A cook tips a cooking head by a lever, and this fixed piece holds it at five angles, 30° apart. Seen from outside, with 0° pointing to the rear and 90° up, the holding positions are 106° to 226°.

A hardened 6 mm pin, parallel to the pivot axis, turns with the lever. It locks with its centre at 23 mm radius and draws in to 16 mm to let go. It reaches 5.4 mm into this piece. The piece lies between an 80 mm round bracket end and a cover, which are joined by M4 screws on a 72 mm circle at 70°, 260° and 345°. A 200 N pull, 309 mm from the axis, must hold. The pin drops in many times a day. Yearly quantity: 600.

The pull gives 62 N m, so the pin presses on a notch with 2,690 N. Over 6 × 5.4 mm that is 83 MPa on average, but the round pin meets the notch's straight flank along a line, where the pressure peaks at about 2,400 MPa (Hertz), repeated at every use on a narrow flank. Soft stainless would dent there. I use 420 stainless, laser-cut, drilled and hardened to 50 to 53 HRC, which bears this with little to spare.

The disc is 6 mm thick and 80 mm across, flush with its neighbours. Its centre hole is 40 mm: the withdrawn pin reaches 19 mm radius and clears it by 1 mm. The notches are 6.3 mm wide, so the pin drops in easily, at the price of about 4 mm of play at the handle. Between notches the metal is 5.7 mm wide where the pin bears, which shears at about 79 MPa.

Two 4 mm holes for spring pins, at 82° and 295°, carry the torque into the bracket. The three 4.5 mm screw holes only clamp.

The model, in CadQuery:

```python
"""Index disc. A notch for the lock pin at each working angle."""

from math import cos, radians, sin
import cadquery as cq

HUB_D = 80
INDEX_T = 6
INDEX_R = 20
PIN_R = 23
PIN_D = 6
NOTCHES = (-30, 0, 30, 60, 90)
COVER_BOLTS = 72
COVER_ANGLES = (70, 260, 345)
DISC_PIN_D = 4
DISC_PIN_ANGLES = (82, 295)
LEVER_ELEVATION = 44


def polar(radius, angle):
    return radius * cos(radians(angle)), radius * sin(radians(angle))


def circle_of(diameter, angles):
    return [polar(diameter / 2, angle) for angle in angles]


NOTCH_ANGLES = [180 - LEVER_ELEVATION + a for a in NOTCHES]

disc = (
    cq.Workplane("XY")
    .circle(HUB_D / 2)
    .circle(INDEX_R)
    .extrude(INDEX_T)
)

for angle in NOTCH_ANGLES:
    notch = (
        cq.Workplane("XY")
        .center(*polar(PIN_R - 4, angle))
        .slot2D(9 + PIN_D + 0.3, PIN_D + 0.3, angle)
        .extrude(INDEX_T)
    )
    disc = disc.cut(notch)

holes = (
    cq.Workplane("XY")
    .pushPoints(circle_of(COVER_BOLTS, COVER_ANGLES))
    .circle(2.25)
    .extrude(INDEX_T)
)
pin_holes = (
    cq.Workplane("XY")
    .pushPoints(circle_of(COVER_BOLTS, DISC_PIN_ANGLES))
    .circle(DISC_PIN_D / 2)
    .extrude(INDEX_T)
)

result = disc.cut(holes).cut(pin_holes)
```
